Heights are from the floor, angles from the squeegee's middle line.

- Purpose: press a curved rubber wiper blade evenly against the wall behind it.
- Blade: 3 thick and 41 high. Its free face is the hollow side of an arc of radius 426 that runs 40.5 degrees each way. Both long edges have notches 8 deep. The blade is turned upside down when worn, and must then fit as before.
- Wall behind the blade: 4 mm steel from 12 high upward, with tapped M4 holes at 20.5 high and at 8, 22 and 36 degrees each way.
- Floor drag of about 50 N is spread along the blade.
- Dirty water and detergent all day.
- One per machine, 200 machines a year.

Screw heads alone would pinch the rubber at six points and let it gape between them. A continuous strip spreads the clamp over the whole arc, about 600 mm long.

I cut it from 1.5 mm stainless 304 and roll it to an inside radius of 424.5, so its outer face meets the blade at 426. At this thickness it rolls easily, and the screws can still draw it onto the rubber.

The strip is 16 wide, from 12.5 to 28.5 high. That centres it on the screws at 20.5, so the blade can be turned over without any change. It also keeps 4.5 mm away from the notches on either edge, and its lower edge stays just above the wall's foot at 12, so the rubber is backed wherever it is pressed.

The six holes are 5 mm for M4 screws. The play takes up the small errors of a rolled arc. Stainless needs no coating, which the screws would scratch off at each blade change.

The part in FreeCAD (millimetres):

```python
"""Front strap."""

import math
import FreeCAD as App
import Part
from FreeCAD import Vector

PLATE = 4
BLADE_H, BLADE_T, WALL_LOW, STRAP_T, STRAP_W = 41, 3, 12, 1.5, 16
STRAP_Z = BLADE_H / 2  # so a worn blade is turned over, and wears on all four edges
FRONT_R = 433
FRONT_ARC = 40.5
FRONT_SHIFT = -87
FRONT_SCREWS = (-36, -22, -8, 8, 22, 36)


def drills(holes, length=24):
    return [Part.makeCylinder(d / 2, length, origin - way * (length / 2), way) for origin, way, d in holes]


def on_arc(r, angle, shift=0):
    return (r * math.sin(math.radians(angle)), shift + r * math.cos(math.radians(angle)))


def radial(r, angle, shift):
    """The point on a squeegee strip at the height of its screws, and the way out from there."""
    return Vector(*on_arc(r, angle, shift), STRAP_Z), Vector(*on_arc(1, angle), 0)


def rolled(r, t, half_angle, shift, low, high, screws, hole):
    """A strip rolled to the inside radius r."""
    centre = Vector(0, shift, low)
    up = Vector(0, 0, 1)
    band = Part.makeCylinder(r + t, high - low, centre, up, 2 * half_angle)
    band.rotate(centre, up, 90 - half_angle)
    band = band.cut(Part.makeCylinder(r, high - low, centre, up))
    return band.cut(drills([(*radial(r, a, shift), hole) for a in screws]))


STRAP_SPAN = (STRAP_Z - STRAP_W / 2, STRAP_Z + STRAP_W / 2)
FRONT_WALL = (FRONT_R - PLATE, PLATE, FRONT_ARC, FRONT_SHIFT, WALL_LOW, BLADE_H, FRONT_SCREWS, 4)
FRONT_BLADE = (FRONT_WALL[0] - BLADE_T, BLADE_T, FRONT_ARC, FRONT_SHIFT, 0, BLADE_H, FRONT_SCREWS, 5)
FRONT_STRAP = (FRONT_BLADE[0] - STRAP_T, STRAP_T, FRONT_ARC, FRONT_SHIFT, *STRAP_SPAN, FRONT_SCREWS, 5)

result = rolled(*FRONT_STRAP)
Part.show(result)
```
